The removable battery of a toy that flies and floats needs a watertight housing, open below for a welded lid 1 mm thick. Its bay is 27.8 mm wide and 35.8 mm long, with a nose 16 mm wide and 4.5 mm longer at the front, and open at both ends for the lowest 5 mm; the roof is 13.55 mm above the latches. Two 1 mm pins, 3 mm apart, hang 4.05 mm from the roof, 3.1 mm behind the nose's end. Inside go a pouch cell, 25 x 33 x 10 mm, which may swell by a tenth, on 0.5 mm tape, a protection board, 13 x 4.5 x 3.6 mm, level with the cell's middle, and a closed-back socket, 6.4 x 3.2 x 5.2 mm. Latches catch 0.7 mm under both long edges and release at about 12 N, pulled by finger and thumb. Quantity: 100,000 yearly.

Watertight with a welded lid means a thermoplastic that welds well, so the case is ABS, injection moulded with the open rim as its parting line. The walls are 1.0 mm.

Outside it measures 27.4 x 39.9 x 13.5 mm without the lips, which leaves 0.2 mm to the bay's walls. The nose, 15.6 mm wide, fits only one way, so reversed pins cannot meet the socket. Above the cell 1.0 mm stays free for swelling.

The socket is pressed into a collar 2.2 mm deep, 0.02 mm tight on each side, with a lead-in from inside. Its closed back leaves that joint as the only path for water besides the weld. The press fit alone is not watertight: it is only 0.04 mm tight across, and mouldings of this size scatter by about 0.05 mm, so some have a gap. The window's outer edge therefore has a chamfer of 0.5 mm all round, which is filled with epoxy once the lid is welded, with the pin holes kept clear. The epoxy must stand no higher than flush, as the bay's roof is only 0.05 mm above the case. Between chamfer and lead-in, 1.3 mm of the collar's depth still grips the socket. A rib from the roof bears on the protection board, so the connector's pull does not load the cell's tabs, and it keeps the socket off the cell.

A lip 10 mm wide and 1.3 mm proud at each end takes finger and thumb for the 12 N pull.

The model, in FreeCAD:

```python
"""Battery case, as it sits in the bay: its open rim lies on the latches at z = 22, and its nose points along +y and ends at y = 20.2."""

import math

import FreeCAD as App
import Part
from FreeCAD import Vector

SEAM_Z = 37.5  # above the case's top; the socket's window is cut up to here
PACK_W, PACK_L, PACK_Y, PACK_R, PACK_Z, PACK_TOP, PACK_WALL, PACK_DRAFT = 27.4, 35.4, -2, 3.2, 22, 35.5, 1.0, 0.6  # 1 mm is free over the cell, which may swell by a tenth
PACK_NOSE_W, PACK_NOSE_L, PACK_NOSE_R = 15.6, 4.5, 1.6
PACK_ENDS = {-1: PACK_Y - PACK_L / 2, 1: PACK_Y + PACK_L / 2 + PACK_NOSE_L}
PACK_LIP = (10, 1.3, 1.1)  # at both ends, for finger and thumb: width, how far proud, height
LID_TOP = PACK_Z + PACK_WALL  # the lid's edge is a shear joint all round, drawn without the 0.2 that melts
CELL_T = 10
CELL_L = 33
GUARD_L = 4.5
GUARD_T = 3.6
CELL_PAD = (18, 26, 0.5)
CELL_Z = LID_TOP + CELL_PAD[2]
POWER_W = 6.4
POWER_L = 3.2
POWER_GRIP, POWER_COLLAR = 0.02, 2.2  # the socket is closed at the back, and is pressed into a collar of the case: on each side, and how deep
POWER_SEAL = 0.5  # chamfer round the window's outer edge, filled with epoxy no higher than flush once the lid is welded
CELL_Y = PACK_Y + CELL_L / 2  # where cell and protection board meet
POWER_Y, GUARD_Z = CELL_Y + GUARD_L - POWER_L / 2 - 0.1, CELL_Z + (CELL_T - GUARD_T) / 2
GUARD_RIB, GUARD_PLAY = (10, 1.0), 0.2  # a rib over the protection board takes the connector's pull; one on the lid, under the board, takes its push


def outline(x0, x1, y0, y1, z, r):
    """A rectangle at z, with corners of radius r."""
    if not r:
        return Part.makePolygon([Vector(x0, y0, z), Vector(x1, y0, z), Vector(x1, y1, z), Vector(x0, y1, z), Vector(x0, y0, z)])
    centres = [(x1 - r, y1 - r), (x0 + r, y1 - r), (x0 + r, y0 + r), (x1 - r, y0 + r)]
    arcs = [Part.makeCircle(r, Vector(x, y, z), Vector(0, 0, 1), 90 * i, 90 * i + 90) for i, (x, y) in enumerate(centres)]
    edges = []
    for i, arc in enumerate(arcs):
        following = arcs[(i + 1) % 4]
        edges += [arc, Part.makeLine(arc.valueAt(arc.LastParameter), following.valueAt(following.FirstParameter))]
    return Part.Wire(edges)


def pad(x0, x1, y0, y1, z0, z1, r=0, angle=0):
    """A block or pocket with this outline at z0, narrowing toward z1."""
    d = abs(z1 - z0) * math.tan(math.radians(angle))
    start = outline(x0, x1, y0, y1, z0, r)
    end = outline(x0 + d, x1 - d, y0 + d, y1 - d, z1, r - d if r else 0)
    return Part.makeLoft([start, end], True, True)


def bay(grow, z0, z1):
    """The battery module's outline with its nose, grown by so much."""
    w, nose = PACK_W / 2 + grow, PACK_NOSE_W / 2 + grow
    body = pad(-w, w, PACK_ENDS[-1] - grow, PACK_Y + PACK_L / 2 + grow, z0, z1, PACK_R + grow, PACK_DRAFT)
    return body.fuse(pad(-nose, nose, PACK_Y, PACK_ENDS[1] + grow, z0, z1, PACK_NOSE_R + grow, PACK_DRAFT)).removeSplitter()


def power_window(z0, z1, play):
    return Part.makeBox(POWER_W + 2 * play, POWER_L + 2 * play, z1 - z0, Vector(-POWER_W / 2 - play, POWER_Y - POWER_L / 2 - play, z0))


def pack_room(z1):
    return bay(-PACK_WALL, PACK_Z, z1)


def guard_rib(y, z0, z1):
    w, t = GUARD_RIB
    return pad(-w / 2, w / 2, y - t / 2, y + t / 2, z0, z1, angle=-PACK_DRAFT)


lip_w, lip_out, lip_h = PACK_LIP
roof, collar = PACK_TOP - PACK_WALL, POWER_W / 2 + PACK_WALL
case = bay(0, PACK_Z, PACK_TOP)
case = case.makeChamfer(0.4, [e for e in case.Edges if e.CenterOfMass.z > PACK_TOP - 0.01])
case = case.fuse(pad(-lip_w / 2, lip_w / 2, PACK_ENDS[-1] - lip_out, PACK_ENDS[1] + lip_out, PACK_Z, PACK_Z + lip_h, 1, 3)).removeSplitter()
case = case.cut(pack_room(roof))
case = case.fuse(guard_rib(CELL_Y + GUARD_PLAY / 2 + GUARD_RIB[1] / 2, GUARD_Z + GUARD_T, roof + PACK_WALL / 2)).removeSplitter()  # it also keeps the socket off the cell
case = case.fuse(pad(-collar, collar, CELL_Y + GUARD_RIB[1], PACK_ENDS[1] - PACK_WALL / 2 - 0.2, PACK_TOP - POWER_COLLAR, roof + PACK_WALL / 2, angle=-PACK_DRAFT)).removeSplitter()
case = case.cut(power_window(PACK_TOP - POWER_COLLAR, SEAM_Z, -POWER_GRIP))
x, y = POWER_W / 2 + 0.2, POWER_L / 2 + 0.2
case = case.cut(pad(-x, x, POWER_Y - y, POWER_Y + y, PACK_TOP - POWER_COLLAR, PACK_TOP - POWER_COLLAR + 0.5, angle=30))  # lead-in
x, y = POWER_W / 2 - POWER_GRIP + POWER_SEAL, POWER_L / 2 - POWER_GRIP + POWER_SEAL
case = case.cut(pad(-x, x, POWER_Y - y, POWER_Y + y, PACK_TOP, PACK_TOP - POWER_SEAL - 0.1, angle=45))  # chamfer for the epoxy

result = case.removeSplitter()
Part.show(result)
```
